Two opposite corners of a transport vehicle's upper body need a plate that closes the gap between end wall and side wall, and carries an emergency stop button and a radio aerial. The walls are 20 mm thick with square-cut ends and stand at right angles; the plate crosses the corner at 45 degrees, with an outer face 200 mm wide, from 630 mm above the floor to the deck's underside at 1030. On its centre line, the button sits at 845 on a disc of 95 mm, held by two M4 x 12 screws at 36 above and below, with a nut of 27 mm across flats behind the disc; the aerial has a base of 48 mm and an M16 x 1.5 stud 15 mm long. Six are needed a year.

A flat bar in S355, 15 mm thick, needs only sawing, drilling and tapping. Both long edges are mitred at 45 degrees, so each lies flat against the square end of a wall and can be welded there.

The thickness suits the aerial: its 15 mm stud screws straight into the plate, so no nut has to be reached from behind. The M4 screws pass the button's 3 mm disc and still have 9 mm of thread.

The button's hole is 35 mm, because its nut sits behind the disc and measures 31.2 mm over the corners. The disc covers the hole.

The aerial stands at a height of 940. Its base then starts at 916, and the disc ends at 892.5, which leaves 23.5 mm between them.

The part in CadQuery (millimetres):

```python
"""Aerial facet."""

from math import sqrt
import cadquery as cq

CORNER = 200
DECK_Z, DECK_T = 1060, 30
UNDER_DECK = DECK_Z - DECK_T
SETBACK = 100
WALL_Z = 630
FACET_T = 15
WALL_CORNER = CORNER - SETBACK * (2 - sqrt(2))
STOP_Z = 845
STOP_HOLE = 35
STOP_SCREWS = [(0, -36), (0, 36)]
AERIAL_Z, AERIAL_THREAD = 940, 16


def around(centre, points):
    return [(centre[0] + x, centre[1] + y) for x, y in points]


def symmetric(half):
    """An outline from its right half."""
    return half + [(-x, y) for x, y in reversed(half)]


FACET_W = WALL_CORNER * sqrt(2)


def make_corner_facet():
    """Mitred at both edges; its outer face is z = 0, and y is the height above the floor."""
    return (
        cq.Workplane("XZ", origin=(0, WALL_Z, 0))
        .polyline(symmetric([(FACET_W / 2 - FACET_T, -FACET_T), (FACET_W / 2, 0)]))
        .close()
        .extrude(WALL_Z - UNDER_DECK)
        .copyWorkplane(cq.Workplane("XY"))
        .pushPoints([(0, STOP_Z)])
        .hole(STOP_HOLE)
        .copyWorkplane(cq.Workplane("XY"))
        .pushPoints(around((0, STOP_Z), STOP_SCREWS))
        .hole(4)
    )


result = (
    make_corner_facet()
    .copyWorkplane(cq.Workplane("XY"))
    .pushPoints([(0, AERIAL_Z)])
    .hole(AERIAL_THREAD)
)
```
